Two equal gears turn a robot's wrist drive through 90°, one to one; please design the gear. Each runs at up to 4,900 rpm and passes 4.1 N m in an emergency stop, in grease.

All distances run along a gear's own axis from the point where the axes cross, in mm:
- The shafts are 20.005 across and end 24.8 from that point. Each has a 3 × 3 × 8 key, between 26 and 34.
- Behind each gear is a bearing face or a shaft shoulder at 36, with an adjusting shim of 0.5 nominal before it; the shim is 25 across.
- On one shaft, the gear also houses a 12 × 24 × 6 ball bearing for an inner shaft, at 18.3 to 24.3.
- A smaller gear pair turns closer in, up to 17.8.
- The housing leaves 51 across round the teeth, and 32 beyond 30.

Both positions take the same part. That makes 800 a year.

Equal gears at a right angle have 45° pitch cones. I take 22 teeth of module 2 with a 7 mm face, which gives 46.3 mm over the tips inside the 51 mm room. The emergency stop puts 4.1 / 0.0195 = 210 N on the teeth, roughly 50 MPa at the root. Wear and noise matter more, so the steel is 16MnCr5, case-hardened and then lapped in pairs.

The blank is turned and its straight teeth are milled gap by gap. Tooth thinning of 0.05 on each gear gives 0.1 of backlash, set by the shim.

The bore is ground to 19.985, a 0.02 press fit, and a keyway backs it up. The hub is 27 mm across: it covers the shim, clears the 32 mm bore, and leaves 2.1 mm over the keyway. A 24 mm seat, 6 deep, is sunk into the front face for the inner shaft's bearing. In the second position it stays empty, which is cheaper than keeping two kinds of gear.

CAD program (CadQuery, mm):

```python
"""Bend bevel gear."""

import math
import cadquery as cq

EDGE = 0.3  # lead-in chamfer
TIGHT = 0.02
SEAT = 0.005  # k5: a ground shaft is so much over its size, and a bearing's bore so much under
HOUSED = 0.01  # M7, for an outer ring that turns under its load; one that stands is housed to size, J7
SHIM = 0.5  # behind each bevel gear; the ring is picked from 0.3 to 0.7, to set the mesh
KEY_WIDTH, KEY_DEPTH = 3, 1.4  # DIN 6885, depth in the hub
BEARING_OD, BEARING_WIDTH = 24, 6  # 6901

BEVEL_MODULE, ADDENDUM, DEDENDUM = 2, 1.6, 2.3
BEVEL_BACKLASH = 0.05  # 0.1 in each mesh, which its shims set

# A straight bevel gear below its apex, which is the origin
TEETH, ANGLE, FACE = 22, math.radians(45), 7
DISTANCE = BEVEL_MODULE * TEETH / 2 / math.sin(ANGLE)
NECK_BEARING = -36  # the bearing face or shaft shoulder behind the gear, from the apex


def involute(r, base):
    pressure = math.acos(min(base / r, 1))
    return math.tan(pressure) - pressure


def gap_angle(r, teeth, module, backlash):
    """Half the angle of a tooth gap at radius r, 20 degree involute."""
    pitch = module * teeth / 2
    base = pitch * math.cos(math.radians(20))
    return math.pi / 2 / teeth + backlash / 2 / pitch - involute(pitch, base) + involute(r, base)


def point(across, above):
    """At the heel, so far from the middle of the tooth or gap on +x, and so far above the pitch cone."""
    c, s = math.cos(ANGLE), math.sin(ANGLE)
    return cq.Vector(DISTANCE * s + above * c, across, above * s - DISTANCE * c)


def flank(above):
    """Half the gap's width and its height, at so much above the pitch cone."""
    virtual = TEETH / math.cos(ANGLE)
    pitch = BEVEL_MODULE * virtual / 2
    r = pitch + above
    angle = gap_angle(r, virtual, BEVEL_MODULE, BEVEL_BACKLASH)
    return r * math.sin(angle), r * math.cos(angle) - pitch


def gap_wire(k):
    """Flank, root and flank of a gap, closed above the tip, at k times the heel's distance from the apex."""
    sides = [flank(h) for h in (-ADDENDUM, 0.2, ADDENDUM + 0.8)]
    left = [point(-across, above) * k for across, above in sides]
    right = [point(across, above) * k for across, above in sides]
    return cq.Wire.assembleEdges([
        cq.Edge.makeThreePointArc(left[2], left[1], left[0]),
        cq.Edge.makeThreePointArc(left[0], point(0, -DEDENDUM) * k, right[0]),
        cq.Edge.makeThreePointArc(right[0], right[1], right[2]),
        cq.Edge.makeLine(right[2], left[2]),
    ])


root = point(0, -DEDENDUM)
tip = point(0, ADDENDUM)
front = round(root.z * (1 - FACE / DISTANCE), 1)
back = round(root.z - 1.2, 1)
end = NECK_BEARING + SHIM
floor = front - BEARING_WIDTH

bore_r = (20 + SEAT - TIGHT) / 2
hub_r = 27 / 2
seat_r = (BEARING_OD - HOUSED) / 2

# The blank's half section (r, z), with its square outer corners chamfered
profile = [
    (bore_r + EDGE, end),
    (hub_r - EDGE, end),
    (hub_r, end + EDGE),
    (hub_r, back),
    (tip.x - EDGE, back),
    (tip.x, back + EDGE),
    (tip.x, tip.z),
    (tip.x * front / tip.z, front),
    (seat_r + EDGE, front),
    (seat_r, front - EDGE),
    (seat_r, floor),
    (bore_r + EDGE, floor),
    (bore_r, floor - EDGE),
    (bore_r, end + EDGE),
]
wheel = cq.Workplane("XZ").polyline(profile).close().revolve(360, (0, 0, 0), (0, 1, 0))

# Teeth; one stands on +x
gap = cq.Solid.makeLoft([gap_wire(0.5), gap_wire(1.4)], True)
gaps = [
    gap.rotate(cq.Vector(0, 0, 0), cq.Vector(0, 0, 1), 360 * (k + 0.5) / TEETH)
    for k in range(TEETH)
]
wheel = wheel.cut(cq.Workplane("XY").newObject(gaps))

keyway = cq.Workplane("XY", origin=(0, 0, end)).box(
    bore_r + KEY_DEPTH, KEY_WIDTH, floor - end, centered=(False, True, False)
)

result = wheel.cut(keyway)
```
